This body takes half of 387 W from a flat element, gives it to air from an 80 mm square fan below, and forms most of the heater's shell.

Datum: the element's centre, x through its thickness, y across its width, z up from the foot. Everything is 160 long, in mm.
- Element: 2.5 thick, 56 wide.
- On its −x face lies a loose profile with flanges out to y ±37.2 and an outer panel at x −40, y ±26.95. Behind each flange, a spring 9 wide, centred on y ±33, pushes 240 N against a face we provide at x −4.45.
- Four 3.9 tapping screws from below, on a 71.5 square, 12.5 deep.
- Rail clip, 41 wide, seated at x 39.2; its 4.2 tapping screw at z 52.5 reaches 10 deep, pulls 540 N, and mustn't let it turn.
- Two cut-outs, together 7.3 × 7.2, must feel the element's heat.
- M4 earth screw at the foot; a pegged cap on top.

Stay within 82 × 82.

Everything here runs along z, so one extruded section in 6063-T6 can hold nearly all of it. Sawing, drilling and tapping do the rest.

A 3.2 mm spine faces the element and feeds three 2 mm fins, the outer two with ribs. The shell is 80 mm square and open at −x for the loose profile. Two 1.8 mm lips give the springs their face. With 1.5 N per mm of length on a 4.7 mm lever, they see about 13 MPa on average.

A closed 7.8 × 7.7 mm pocket on the spine puts the cut-outs next to the heat. Both ends of the spine have a closed 3.3 mm port, the core size for M4. One is tapped at the foot for earth, and both take the cap's pegs at the top. Their bosses also stop the element's edges.

The long screws cut into four open corner ports. The clip's screw bites in a serrated channel, and a recess 41.4 mm wide stops the clip from turning.

CAD program (build123d, mm):

```python
"""Heat sink."""

from functools import cache
from math import dist, radians, tan
from build123d import *

PLAY = 0.2  # on each side of the element and of the rail clip
CUT = Mode.SUBTRACT
DOME = 3
FAN_SEAT = 5.5
FAN_H = 38
FAN_PITCH = 71.5
FRAME_H = 17.5
SINK, SINK_H, SINK_R, WALL, SPINE, FIN, FIN_RIB = 80, 160, 3, 2.3, 3.2, 2, 1.8
GROOVES, GROOVE_W, GROOVE_D, FRONT_PITCH, SIDE_PITCH = 9, 4.6, 0.6, 8, 8.6
PORT, PORT_R, PORT_GAP = 3.1, 3.4, 1.7
PORT_X, PORT_Y, CORE, BOSS_R, TAPPED = 3.1, 33, 3.3, 4, 12  # the spine's closed ports, at the core size of M4
SINK_FIN_Y, SINK_RIB_X = 27.5, (12, 20, 28)
PRESS_FIN_Y, PRESS_RIB_X, PRESS_RIB_Y, PRESS_KNEE, RIB_L = 25, -26.5, (8.5, 17), -28, 4.3
SEAM_Y, SEAM_W, ROOT_Y = 27.2, 0.5, 27.5
POCKET_L, POCKET_W = 7.8, 7.7  # room for both cut-outs
CHANNEL, CHANNEL_X, TOOTH, TOOTH_PITCH, PILOT = 2.8, 28.5, 0.3, 1.4, 3.3
SEAT_X, SEAT_RIB_Y = 39.2, 11  # seat of the rail clip
CAP_T = 2.5
MICA_W = 56
CARD_T = 1
COVER_T = 0.5
WIRE = 0.25
SLOT = CARD_T + 2 * WIRE + 2 * COVER_T
CLIP_W = 41
CLIP_DROP = 110
FAN_TOP = DOME + FAN_SEAT + FAN_H
SINK_Z = FAN_TOP + FRAME_H
TOP = SINK_Z + SINK_H
CLIP_Z = TOP + CAP_T - CLIP_DROP


def span(u0, u1, v0, v1, mode=Mode.ADD):
    """A rectangle from u0 to u1 and v0 to v1 in the open sketch."""
    with Locations(((u0 + u1) / 2, (v0 + v1) / 2)):
        Rectangle(abs(u1 - u0), abs(v1 - v0), mode=mode)


def outline(*points, mode=Mode.ADD):
    """A polygon in the open sketch, whichever way round its points run."""
    turn = sum(a[0] * b[1] - a[1] * b[0] for a, b in zip(points, points[1:] + points[:1]))
    Polygon(*(points if turn > 0 else points[::-1]), align=None, mode=mode)


def flute(u, v, turn):
    """A shallow groove at u, v in a face that looks along +v, turned by turn."""
    with Locations(Location((u, v), turn)):
        outline((-GROOVE_W / 2, 0), (GROOVE_D - GROOVE_W / 2, -GROOVE_D), (GROOVE_W / 2 - GROOVE_D, -GROOVE_D), (GROOVE_W / 2, 0), mode=CUT)


def soften(section, radius):
    """Rounds the corners of an extruded section wherever the radius has room."""
    spots = []
    for wire in section.wires():
        edges = wire.order_edges()
        for a, b in zip(edges, edges[1:] + edges[:1]):
            bend = (a % 1).get_angle(b % 0)
            if bend > 10 and min(a.length, b.length) > 2.2 * radius * tan(radians(bend / 2)):
                spots.append(tuple(a @ 1))
    fillet([v for v in section.vertices() if any(dist(tuple(v), p) < 0.001 for p in spots)], radius)


@cache
def profile_sections():
    """The pressure profile's section, and the heat sink's."""
    half, inner = SINK / 2, SINK / 2 - WALL
    spine, edge, nose = SLOT / 2 + SPINE, PRESS_FIN_Y + FIN / 2, SEAM_Y - SEAM_W / 2
    with BuildSketch() as section:
        RectangleRounded(SINK, SINK, SINK_R)
        Rectangle(2 * inner, 2 * inner, mode=CUT)
        # pressure wall, its fins and ribs
        span(-spine, -SLOT / 2, 0, ROOT_Y)
        outline((-spine, edge - FIN), (PRESS_KNEE, edge - FIN), (-inner, nose - FIN), (-inner, nose), (PRESS_KNEE, edge), (-13, edge), (-11.5, ROOT_Y), (-spine, ROOT_Y))
        span(-inner, -spine, 0, FIN / 2)
        for y in PRESS_RIB_Y:
            span(-spine - RIB_L - 0.7, -spine, y - FIN_RIB / 2, y + FIN_RIB / 2)
        span(PRESS_RIB_X - FIN / 2, PRESS_RIB_X + FIN / 2, 0, FIN / 2 + RIB_L)
        span(PRESS_RIB_X - FIN / 2, PRESS_RIB_X + FIN / 2, edge - FIN - RIB_L, edge - FIN)
        # the wall's flange and the heat sink's lip, with the spring's room between them
        span(-SLOT / 2 - FIN_RIB, -SLOT / 2, 0, inner - SEAM_W)
        span(-spine - FIN_RIB, -spine, ROOT_Y + SEAM_W, inner)
        # spine, with a stop for the element's edge and a closed port
        span(SLOT / 2, spine, 0, inner)
        span(PORT_X - BOSS_R, PORT_X + BOSS_R, MICA_W / 2 + PLAY, inner)
        with Locations((PORT_X, PORT_Y)):
            Circle(CORE / 2, mode=CUT)
        # fins, their ribs and the pocket for the cut-outs
        span(spine, inner, SINK_FIN_Y - FIN / 2, SINK_FIN_Y + FIN / 2)
        span(spine, CHANNEL_X, 0, FIN / 2)
        for x in SINK_RIB_X:
            span(x - FIN_RIB / 2, x + FIN_RIB / 2, SINK_FIN_Y - FIN / 2 - RIB_L, SINK_FIN_Y)
        span(spine, spine + POCKET_L + FIN_RIB, 0, POCKET_W / 2 + FIN_RIB)
        span(spine, spine + POCKET_L, 0, POCKET_W / 2, CUT)
        # seat of the rail clip, between two ridges that keep it from turning
        span(SEAT_X - WALL, inner, 0, SINK_FIN_Y)
        span(SEAT_X - TOOTH, half, 0, CLIP_W / 2 + PLAY, CUT)
        span(inner, SEAT_X, SEAT_RIB_Y - 1, SEAT_RIB_Y + 1)
        # serrated screw channel
        cheek = CHANNEL / 2 + TOOTH + FIN_RIB
        outline((CHANNEL_X - cheek, 0), (SEAT_X, 0), (SEAT_X, cheek), (CHANNEL_X, cheek))
        teeth = [(CHANNEL_X + 1.6 + k * TOOTH_PITCH / 2, CHANNEL / 2 + k % 2 * TOOTH) for k in range(14)]
        outline((CHANNEL_X, 0), *teeth, (half, teeth[-1][1]), (half, 0), mode=CUT)
        # screw ports, open to one side
        for x, way in ((FAN_PITCH / 2, 225), (-FAN_PITCH / 2, 315)):
            with Locations(Location((x, FAN_PITCH / 2), way)):
                Circle(PORT_R)
                Circle(PORT / 2, mode=CUT)
                span(0, PORT_R + 0.1, -PORT_GAP / 2, PORT_GAP / 2, CUT)
        # grooves, inside as well on the left, and the seam that parts the two profiles
        for k in range(GROOVES):
            flute((k - GROOVES // 2) * FRONT_PITCH, half, 0)
        for k in (1.5, 2.5, 3.5):
            flute(-k * FRONT_PITCH, inner, 180)
        for k in range(5):
            flute(-half, k * SIDE_PITCH, 90)
        span(-half, -inner, nose, nose + SEAM_W, CUT)
        for k in (3, 4):
            flute(half, k * SIDE_PITCH, -90)
        span(-half, half, -half, 0, CUT)
        mirror(about=Plane.XZ)
        soften(section, 0.4)
    return section.faces().sort_by(SortBy.AREA)


with BuildPart() as sink:
    extrude(profile_sections()[1], SINK_H, dir=(0, 0, 1))
    with Locations(Plane((SEAT_X, 0, CLIP_Z - SINK_Z), z_dir=(1, 0, 0))):  # pilot that places the clip's screw
        Hole(PILOT / 2, 9)
    with Locations(Plane((PORT_X, -PORT_Y, 0), z_dir=(0, 0, -1))):  # M4 for the earth screw
        Hole(2, TAPPED)

result = sink.part
```
